This is the front half of an insulating contact unit that rises through a busway's 56 mm slot and turns 90 degrees, clockwise from below. The datum is its axis at the busway's underside; the halves meet on the plane through the axis.

Three contacts of a 120 V circuit, 10 × 3.04 mm, point forward at heights 29, 54 and 96 mm, offset 9 and 2.5 mm right and 4 mm left. Their 14 mm shoulders bear forward at 15 mm from the axis. Each takes 50 N sideways, 42.5 mm out. Their 3.3 mm leads leave downward.

Six 3.5 × 22 mm screws, three from each side, lie 15.5 mm off the axis at heights 12, 54 and 108. The rear half has 2.2 mm deep grooves along its side walls. Below, a 32.4 mm hole has an 8.4 mm keyway reaching 21.7 mm forward; an M32 × 1.5 locknut bears 4.7 mm down. The hand torque is 15 N m. The slot's lips are 5 mm thick, and a rib stands on the front one, 38 mm from the axis. Above 20 mm, 70 mm is clear across; the height is 128 mm. Yearly need: 3,000.

The piece insulates live contacts and carries the hand torque, so I mould it in flame-retardant PA6-GF30. With the parting on the axis, the neck and half its thread come out of the tool without slides. Walls are 2.5 mm, with draft.

The body is 46 mm square and sweeps about 64 mm as it turns, inside the 70 mm available. It starts at 6 mm, 1 mm above the lips, and its corners, 32 mm out, pass inside the rib. At its foot a ledge reaches 27.5 mm forward, 0.5 mm short of the slot's edge. One of its corners is rounded so that it can turn, and the other is square and stops it just past home.

Each contact passes a close sleeve whose inner end takes the shoulder at 15 mm. Between the contacts, grooves 3 mm wide and 5 mm deep lengthen the surface tracks that cross them.

Tongues 2 mm high enter the rear half's grooves. An 8 mm key takes half the torque. A web across the neck has 3 mm holes, split at the parting, that pinch the 3.3 mm leads.

CAD program (FreeCAD, mm):

```python
"""Paddle front."""

from math import radians, sqrt, tan

import FreeCAD as App
import Part
from FreeCAD import Vector

T = 1.52  # 16 gauge: each of the two steel sheets clamped between the seat and the neck's nut
PLATE = 3.04  # thickness of the blades, which are the contacts
SLOT_W, SLOT_LIP, POLARISING_RIB = 56, 5, 38
PADDLE_W = 46
PADDLE_H = 114
BEVEL = 11
WALL, RIB, DRAFT = 2.5, 1.8, 1
STEP_Z, STEP = 19, 0.6  # the bevelled corner is set back at the foot
PIN_D, PIN_H = 11, 9
JOURNAL_D, JOURNAL_H, SEAT_W = 44, SLOT_LIP + 1, 2.5  # turns between the busway's lips
CAM_L, CAM_Z = SLOT_W - 1, 2.5  # in the slot: two round corners centre the paddle as it turns, two square ones stop it at home
EAR_REACH = POLARISING_RIB + 4
NECK_D, NECK_PITCH, NECK_PLAY, NECK_BORE, NECK_L = 32, 1.5, 0.15, 25, 12  # moulded thread M32 x 1.5 - 6g, ISO 965
NECK_MIDDLE = NECK_D - 0.65 * NECK_PITCH  # its basic pitch diameter
NECK_WASHER = 1.2
FRONT_KEY = 8
KEY_R = 21.5
KEY_H = 3
BOSS_X, BOSS_Z, BOSS_D, BORE_D, SEAT_Y = 15.5, (12, 54, 108), 7, 7.6, 10
PILOT_D = 2.8
PILOT_L = 15
PASS_D = 3.9
PAD_W, PAD_H, PAD_RISE = 17, 10, 0.8
GROOVE_W, GROOVE_D, GROOVE_END, GROOVE_WEB = 3, 5, 19, 2
SHORT_WEB_X, LONG_WEB_X = -11, 4.5
BLADE_PLACES = [(-4, 96), (2.5, 54), (9, 29)]  # line, neutral, ground, which leads in the turn; the busway's other phases aren't tapped
SHORT_GROOVES, LONG_GROOVES = (38, 45.5, 65, 86), (70.5, 80.5)
TONGUE_H = 2
LEAD_LANES, LEAD_CLAMP = (-7, 0, 7), 3  # a web in the neck pinches the leads' insulation
BLADE_W = 10
BLADE_PLAY = 0.15
SHOULDER_Y = 15
SPRING_T = 0.46
KEYED_PLATE_Z = -SPRING_T - 2 * T
NECK_NUT_Z = KEYED_PLATE_Z - NECK_WASHER

ORIGIN = Vector(0, 0, 0)
Y_AXIS = Vector(0, 1, 0)
Z_AXIS = Vector(0, 0, 1)


def closed_polygon(points):
    return Part.makePolygon(points + points[:1])


def bevel_block(inset, width, height, depth):
    """A block that stands on the paddle's bevelled corner and points out of the paddle."""
    reach = (PADDLE_W - BEVEL) / 2 - inset / sqrt(2)
    block = Part.makeBox(depth, width, height, Vector(0, -width / 2, -height / 2))
    return block.rotated(ORIGIN, Z_AXIS, 225).translated(Vector(-reach, -reach, 0))


def flared_blocks(depth, places, width, height, length, draft):
    """Square-cornered blocks that start at depth with the given width and height, and widen toward -y.

    With a negative draft they narrow.
    """
    growth = length * tan(radians(draft))
    x1, z1 = width / 2, height / 2
    x2, z2 = x1 + growth, z1 + growth
    return [
        Part.makeWedge(
            x - x2, -depth - length, z - z2, z - z1, x - x1,
            x + x2, -depth, z + z2, z + z1, x + x1,
        )
        for x, z in places
    ]


def paddle_body(inset, profile):
    """Half the paddle's outside or, set in by the wall, its room: the bevelled block, and the round parts from their profile."""
    corner = bevel_block(inset, 2 * PADDLE_W, 3 * PADDLE_H, PADDLE_W)
    block = flared_blocks(
        0,
        [(0, (JOURNAL_H + PADDLE_H) / 2)],
        PADDLE_W - 2 * inset,
        PADDLE_H - JOURNAL_H - 2 * inset,
        PADDLE_W / 2 - inset,
        -DRAFT,
    )[0].cut(corner)
    block = block.makeFillet(0.8, [e for e in block.Edges if e.CenterOfMass.y < -1])
    section = Part.Face(closed_polygon([Vector(x, 0, z) for x, z in profile]))
    round_parts = section.revolve(ORIGIN, Vector(0, 0, -1), 180)
    return block.fuse(round_parts).removeSplitter()


def paddle_outside():
    neck, seat, journal, pin, top = (NECK_D - NECK_PLAY) / 2, NECK_D / 2 + SEAT_W, JOURNAL_D / 2, PIN_D / 2, PADDLE_H + PIN_H
    return paddle_body(0, [(0, -NECK_L), (neck - 1, -NECK_L), (neck, 1 - NECK_L), (neck, 0), (seat, 0), (journal, 0.4), (journal, 2 * JOURNAL_H), (pin, 2 * JOURNAL_H), (pin, top - 1.2), (pin - 1, top - 0.3), (0, top)])


def paddle_room():
    bore, journal, pin, top = NECK_BORE / 2, JOURNAL_D / 2 - WALL, PIN_D / 2 - WALL, PADDLE_H + PIN_H - WALL
    body = paddle_body(WALL, [(0, -NECK_L), (bore, -NECK_L), (bore, WALL - 0.3), (journal, WALL + 0.3), (journal, 2 * JOURNAL_H), (pin, 2 * JOURNAL_H), (pin, top - 0.5), (0, top)])
    cam = Part.makeCylinder(CAM_L / 2 - WALL, JOURNAL_H, Vector(0, 0, CAM_Z + WALL))
    foot = body.translated(Vector(0, 0, CAM_Z - JOURNAL_H)).common(cam)
    return foot.fuse(body).removeSplitter()  # it runs on down into the cam


def paddle_screw_holes():
    """Wells and clearance holes on one side, pilot holes on the other."""
    well = Part.Face(closed_polygon([
        Vector(0, 0, 0),
        Vector(PASS_D / 2 - 0.1, 0, 0),
        Vector(PASS_D / 2, -SEAT_Y, 0),
        Vector(BORE_D / 2 - 0.2, -SEAT_Y, 0),
        Vector(BORE_D / 2 + 0.3, -EAR_REACH, 0),
        Vector(0, -EAR_REACH, 0),
    ])).revolve(ORIGIN, Y_AXIS, 360)
    pilot = Part.Face(closed_polygon([
        Vector(0, 0, 0),
        Vector(PILOT_D / 2 + 0.05, 0, 0),
        Vector(PILOT_D / 2 - 0.1, -PILOT_L, 0),
        Vector(0, -PILOT_L, 0),
    ])).revolve(ORIGIN, Y_AXIS, 360)
    holes = []
    for z in BOSS_Z:
        holes += [well.translated(Vector(BOSS_X, 0, z)), pilot.translated(Vector(-BOSS_X, 0, z))]
    return holes


def paddle_tongues(play):
    """Along the inner half of both side walls, from the parting toward -y; with play, their grooves."""
    x = (PADDLE_W - 1.5 * WALL - 2 * play) / 2
    z = (JOURNAL_H + PADDLE_H) / 2
    return flared_blocks(
        0,
        [(-x, z), (x, z)],
        WALL / 2 + 4 * play,
        PADDLE_H - JOURNAL_H - WALL + 2 * play,
        TONGUE_H + 4 * play,
        -3 * DRAFT,
    )


def turning_outline(width, length):
    """Two opposite corners are rounded about the middle: it turns a quarter in the busway and no further."""
    x, y = width / 2, length / 2
    arc_end = sqrt(y**2 - x**2)
    arc_middle = sqrt(y**2 - (x / 2) ** 2)

    def point(px, py):
        return Vector(px, py, -PADDLE_H)

    outline = Part.Wire([
        Part.LineSegment(point(0, y), point(x, y)).toShape(),
        Part.LineSegment(point(x, y), point(x, -arc_end)).toShape(),
        Part.Arc(point(x, -arc_end), point(x / 2, -arc_middle), point(0, -y)).toShape(),
        Part.LineSegment(point(0, -y), point(-x, -y)).toShape(),
        Part.LineSegment(point(-x, -y), point(-x, arc_end)).toShape(),
        Part.Arc(point(-x, arc_end), point(-x / 2, arc_middle), point(0, y)).toShape(),
    ])
    solid = Part.Face(outline).extrude(Vector(0, 0, 2 * PADDLE_H))
    # the upright edges, but for those where the arcs run out
    corners = [e for e in solid.Edges if abs(e.CenterOfMass.z) < 1 and abs(e.CenterOfMass.x) > 1]
    return solid.makeFillet(1.5, corners)


def paddle_ledge(bottom, top, plan, draft):
    """A ledge on the paddle's foot, from its heights at the parting and its plan."""
    ledge = flared_blocks(0, [(0, (bottom + top) / 2)], PADDLE_W, top - bottom, EAR_REACH + 1, -draft)[0]
    return ledge.common(plan).cut(paddle_room())


def thread_groove(middle, root, mouth, turns):
    """A 60 degree groove of the neck's thread, from +x on. It is half a pitch wide at the pitch diameter, middle; root and mouth count outward from there."""
    side = [(middle / 2 + out, NECK_PITCH / 4 + way * abs(out) * tan(radians(30))) for out, way in ((root, -1), (mouth, 1))]
    helix = Part.makeHelix(NECK_PITCH, turns * NECK_PITCH, NECK_D / 2)
    profile = closed_polygon([Vector(r, 0, -z) for r, z in side] + [Vector(r, 0, z) for r, z in side[::-1]])
    return Part.Wire(helix).makePipeShell([profile], True, True)


def paddle_half(key, phase):
    """What the halves share; each lies at -y of the parting. phase: of its share of the thread, in turns."""
    half, inner = PADDLE_W / 2, PADDLE_W / 2 - WALL
    groove = thread_groove(NECK_MIDDLE - NECK_PLAY, -0.4, 0.55, 200 / 360).rotated(ORIGIN, Z_AXIS, 170)
    outside = paddle_outside()
    paddle = outside
    for turn in range(7):
        paddle = paddle.cut(groove.translated(Vector(0, 0, NECK_NUT_Z + (phase - turn - 10 / 360) * NECK_PITCH)))
    paddle = paddle.fuse(
        Part.makeBox(key, KEY_R, KEY_H + 1, Vector(-key / 2, -KEY_R, -KEY_H))
    ).cut(paddle_room())

    # the web that clamps the leads
    leads = [Part.makeCylinder(LEAD_CLAMP / 2, 2 * WALL, Vector(x, 0, -WALL)) for x in LEAD_LANES]
    web = flared_blocks(0, [(0, 0)], NECK_BORE + 1, WALL, NECK_BORE / 2 + 0.5, DRAFT)[0].cut(leads)
    # screw bosses: the top ones are tied to the roof, the others to the side walls
    boss_end = BOSS_D / 2 + (inner + 1) * tan(radians(0.6 * DRAFT))
    bosses = [
        Part.makeCone(BOSS_D / 2, boss_end, inner + 1, Vector(x, 0, z), Vector(0, -1, 0))
        for x in (-BOSS_X, BOSS_X)
        for z in BOSS_Z
    ]
    bosses += flared_blocks(0, [(x, z) for x in (-inner, inner) for z in BOSS_Z[:-1]], BOSS_D - WALL, RIB, inner + 1, 0.6 * DRAFT)
    bosses += flared_blocks(0, [(x, PADDLE_H - WALL) for x in (-BOSS_X, BOSS_X)], BOSS_D - WALL, WALL, inner + 1, 0.6 * DRAFT)
    # round the screw wells
    wells = []
    length = half - SEAT_Y + 1
    y1 = WALL - SEAT_Y
    y2 = y1 - length
    r1 = BORE_D / 2 + RIB
    r2 = r1 + length * tan(radians(DRAFT))
    for z in BOSS_Z:
        section = Part.Face(closed_polygon([
            Vector(BOSS_X, y1, z),
            Vector(BOSS_X, y1, z + r1),
            Vector(BOSS_X, y2, z + r2),
            Vector(BOSS_X, y2, z),
        ]))
        wells.append(section.revolve(Vector(BOSS_X, 0, z), Vector(0, -1, 0), 180))
        wells.append(Part.makeWedge(
            BOSS_X, y2, z - r2, z - r1, BOSS_X,
            half + 1, y1, z + r2, z + r1, half + 1,
        ))
    paddle = paddle.fuse(web.multiFuse(bosses + wells).common(outside))

    step = bevel_block(STEP, 2 * BEVEL, 2 * STEP_Z, 2 * STEP)
    ledge = paddle_ledge(CAM_Z, JOURNAL_H + 1, turning_outline(PADDLE_W, CAM_L), DRAFT)
    return paddle.cut(step).fuse(ledge).removeSplitter()


half = PADDLE_W / 2

# the wall follows the grooves
groove_walls = flared_blocks(
    half - GROOVE_D - RIB,
    [(0, z) for z in SHORT_GROOVES + LONG_GROOVES],
    PADDLE_W,
    GROOVE_W + 2 * RIB,
    GROOVE_D,
    DRAFT,
)
# sleeves that the blades' shoulders bear on
sleeves = flared_blocks(SHOULDER_Y, BLADE_PLACES, PAD_W, PLATE + 2 * RIB, half - WALL - SHOULDER_Y + 1, DRAFT)
pads = flared_blocks(half - 1, BLADE_PLACES, PAD_W, PAD_H, 1 + PAD_RISE, -DRAFT)
tongues = [tongue.rotated(ORIGIN, Z_AXIS, 180) for tongue in paddle_tongues(0)]
paddle = (
    groove_walls[0].multiFuse(groove_walls[1:] + sleeves)
    .common(paddle_outside())
    .fuse(paddle_half(FRONT_KEY, 0))
    .multiFuse(tongues + pads)
    .removeSplitter()
)

# creepage grooves
for heights, end, web in ((SHORT_GROOVES, GROOVE_END, SHORT_WEB_X), (LONG_GROOVES, half + 1, LONG_WEB_X)):
    for left, right in ((-half, web - GROOVE_WEB / 2), (web + GROOVE_WEB / 2, end)):
        places = [((left + right) / 2, z) for z in heights]
        paddle = paddle.cut(flared_blocks(half - GROOVE_D, places, right - left, GROOVE_W, GROOVE_D + 1, DRAFT))

blade_slots = flared_blocks(
    SHOULDER_Y,
    BLADE_PLACES,
    BLADE_W + 2 * BLADE_PLAY,
    PLATE + 2 * BLADE_PLAY,
    half + PAD_RISE - SHOULDER_Y + 1,
    0.6 * DRAFT,
)

result = paddle.cut(blade_slots).cut(paddle_screw_holes()).removeSplitter()
Part.show(result)
```
